- Seals the joint between the two cast halves of a gearmotor housing. Grease without pressure lies inside; coolant splash and oil mist act outside. IP54 is wanted.
- Measured from the housing axis, the joint faces are 118.6 mm across outside and 112 mm inside.
- Four round screw bosses, 15 mm across, stand into the room on a 100 mm circle, 90° apart. Each takes an M5 screw.
- Two opposite screws pass through 8 mm hollow dowels. These stand 4 mm out of one face and enter bores 4 mm deep in the other.
- The gears are already in place at fitting, and one wheel reaches 55.1 mm from the axis.
- The screws are never retightened.
- 12,000 a year.

The joint is only (118.6 − 112) / 2 = 3.3 mm wide, and its screws must stay tight for life. A soft rubber strip that narrow would squeeze sideways, so I use a firm gasket sheet of aramid fibre bound with nitrile rubber, which stands both grease and coolant. Vulcanised fibre is firm too and stands grease, but it swells in water and shrinks as it dries, and that slackens screws which nobody retightens.

It is a flat part, cut with a steel-rule die. The outline follows the joint faces, bosses included. Its inside edge lies 56 mm from the axis and passes the wheel with 0.9 mm to spare.

The thickness is 0.5 mm. The dowels stand out as far as their bores are deep, so this thickness is also what keeps them from touching bottom before the faces clamp.

All four holes are 8.4 mm, though only two take dowels. The gasket then fits in any quarter turn and either way up, and 3.3 mm of sheet still remains between each hole and the room.

The part in FreeCAD (millimetres):

```python
"""Case gasket."""

import math
import FreeCAD as App
import Part
from FreeCAD import Vector

CASE_D = 118.6
ROOM_D = 112
BOLT_PCD = 100
BOLT_BOSS_D = 15
DOWEL_D = 8
GASKET_T = 0.5  # sheet of aramid fibre bound with nitrile rubber
ROOM_FILLET = 3


def on_circle(d, angle):
    return Vector(d / 2 * math.cos(math.radians(angle)), d / 2 * math.sin(math.radians(angle)), 0)


def bolt_circle(d, count, start):
    return [on_circle(d, start + 360 * i / count) for i in range(count)]


BOLTS = bolt_circle(BOLT_PCD, 4, 45)


def gear_room(boss_d=BOLT_BOSS_D):
    room_r = ROOM_D / 2
    boss_r = boss_d / 2
    # centre of the fillet between the room wall and the side of a boss
    fillet_y = boss_r + ROOM_FILLET
    fillet_x = math.sqrt((room_r - ROOM_FILLET) ** 2 - fillet_y ** 2)
    edges = []
    for bolt in BOLTS:
        # out through the bolt, and square to that
        out = Vector(bolt).normalize()
        side = Vector(-out.y, out.x, 0)

        def fillet_points(sign):
            centre = out * fillet_x + side * (sign * fillet_y)
            to_wall = Vector(centre).normalize()
            to_boss = side * -sign
            middle = (to_wall + to_boss).normalize()
            return [centre + d * ROOM_FILLET for d in (to_wall, middle, to_boss)]

        wall_1, middle_1, boss_1 = fillet_points(-1)
        wall_2, middle_2, boss_2 = fillet_points(1)
        cap_1 = bolt - side * boss_r
        cap_2 = bolt + side * boss_r
        # the wall runs on to the next boss, a quarter turn further
        next_wall = Vector(-wall_1.y, wall_1.x, 0)
        wall_middle = (out + side).normalize() * room_r
        edges += [
            Part.Arc(wall_1, middle_1, boss_1).toShape(),
            Part.LineSegment(boss_1, cap_1).toShape(),
            Part.Arc(cap_1, bolt - out * boss_r, cap_2).toShape(),
            Part.LineSegment(cap_2, boss_2).toShape(),
            Part.Arc(boss_2, middle_2, wall_2).toShape(),
            Part.Arc(wall_2, wall_middle, next_wall).toShape(),
        ]
    return Part.Face(Part.Wire(edges))


gasket = Part.makeCylinder(CASE_D / 2, GASKET_T)
gasket = gasket.cut(gear_room().extrude(Vector(0, 0, GASKET_T)))
for bolt in BOLTS:
    gasket = gasket.cut(Part.makeCylinder(DOWEL_D / 2 + 0.2, GASKET_T, bolt))

result = gasket
Part.show(result)
```
